- Front of a tilting pod that holds a thermal imager on a substation robot. It closes the pod, holds the window and shades it.
- Datum: the pod's axis; x across, y up.
- Pod end: 116 wide, round top of radius 58 about y = 8, flat keel at y = -50, 70 wide, with straight flanks that slope in to it from (±58, -22). M3 threads at (±48, 29) and (±43, -32). A flat gasket lies between.
- Window mount: a ring 72 mm across with a 3 mm rim and a 63.6 mm body behind it, centred at y = 10. The clear window is 42 mm across.
- The imager hangs from the cap's back on a bracket with screw holes at (±18, -37); together about 0.35 kg.
- Keep the view free to 40° off the axis.
- Tilts from 30° below level to straight up, in sun and rain.
- 100 a year.

Window seat, sealing face and imager mount all have to line up, so I mill them in one piece of 6061-T6, hood included, and powder-coat it.

The face is 10 mm thick. A 72.6 mm rebate, 3 deep, takes the ring's rim flush, and a 64 mm opening clears its body. The outline stands 4 mm beyond the pod all round, so rain on the cap drips off ahead of the gasket joint. When the pod looks below level, rain on its roof runs forward against this lip, and there the gasket alone keeps it out. Four countersunk M3 screws close it. Two blind M3 threads, 7 deep, carry the bracket without piercing the front.

The hood's wall is 3.5 mm. It reaches 37 mm forward at the crown and only 3 at the keel, so it shades from above and drains below. From the window's upper edge to the crown the view is free to atan(35.5 / 37) = 44°. Inside corners of 5.5 mm radius suit a 10 mm cutter. Looking straight up, the hood can hold about 4 mm of rain until the pod tilts back.

The model, in CadQuery:

```python
"""Thermal cap."""

import math
import cadquery as cq

POD_R = 58
POD_CENTRE = 8
POD_KNEE = -22
POD_BOTTOM = -50
POD_KEEL = 35
CAP_LIP = 4
CAP_T = 10
HOOD = (3, 37)
HOOD_WALL = 3.5
POD_SCREWS = [(a * x, y) for a in (1, -1) for x, y in ((48, 29), (43, -32))]
WINDOW_Y = 10
WINDOW_D = 72
WINDOW_T = 3
OPENING_D = 64
SLED_SCREWS = [(-18, -37), (18, -37)]
CLEARANCE = {3: 3.4, 4: 4.5, 5: 5.5, 6: 6.6, 8: 9}


def top(z):
    return cq.Workplane("XY", origin=(0, 0, z))


def pod(on, height, grow=0, radius=2):
    """A round top on a faceted keel."""
    r, (dx, dy) = POD_R + grow, (POD_R - POD_KEEL, POD_KNEE - POD_BOTTOM)
    lean = math.atan2(dx, dy)
    knee, keel = POD_KNEE - grow * math.tan(lean / 2), POD_KEEL + grow * math.tan(math.pi / 4 - lean / 2)
    return (
        on.moveTo(-r, POD_CENTRE)
        .lineTo(-r, knee)
        .lineTo(-keel, POD_BOTTOM - grow)
        .lineTo(keel, POD_BOTTOM - grow)
        .lineTo(r, knee)
        .lineTo(r, POD_CENTRE)
        .threePointArc((0, POD_CENTRE + r), (-r, POD_CENTRE))
        .close()
        .extrude(height)
        .edges("|Z")
        .filter(lambda e: e.Center().y < POD_CENTRE - 1)
        .fillet(radius)
    )


def hood_edge():
    """Two points (y, z) of the hood's slanted edge: at the keel and at the crown."""
    return (POD_BOTTOM - CAP_LIP, CAP_T + HOOD[0]), (POD_CENTRE + POD_R + CAP_LIP, CAP_T + HOOD[1])


low, high = hood_edge()
above_hood = (
    cq.Workplane("YZ", origin=(-70, 0, 0))
    .polyline([low, high, (high[0], high[1] + 1), (low[0], high[1] + 1)])
    .close()
    .extrude(140)
)
sled_holes = top(0).pushPoints(SLED_SCREWS).circle(3 / 2).extrude(7)

cap = (
    pod(top(0), high[1], CAP_LIP, 8)
    .cut(above_hood)
    .cut(pod(top(CAP_T), HOOD[1], CAP_LIP - HOOD_WALL, 5.5))
    .copyWorkplane(top(CAP_T))
    .pushPoints([(0, WINDOW_Y)])
    .hole(WINDOW_D + 0.6, WINDOW_T)
    .pushPoints([(0, WINDOW_Y)])
    .hole(OPENING_D, CAP_T)
    # Holes for ISO 10642 screws.
    .pushPoints(POD_SCREWS)
    .cskHole(CLEARANCE[3], 2 * 1.12 * 3, 90, CAP_T)
    .cut(sled_holes)
)

result = cap
```
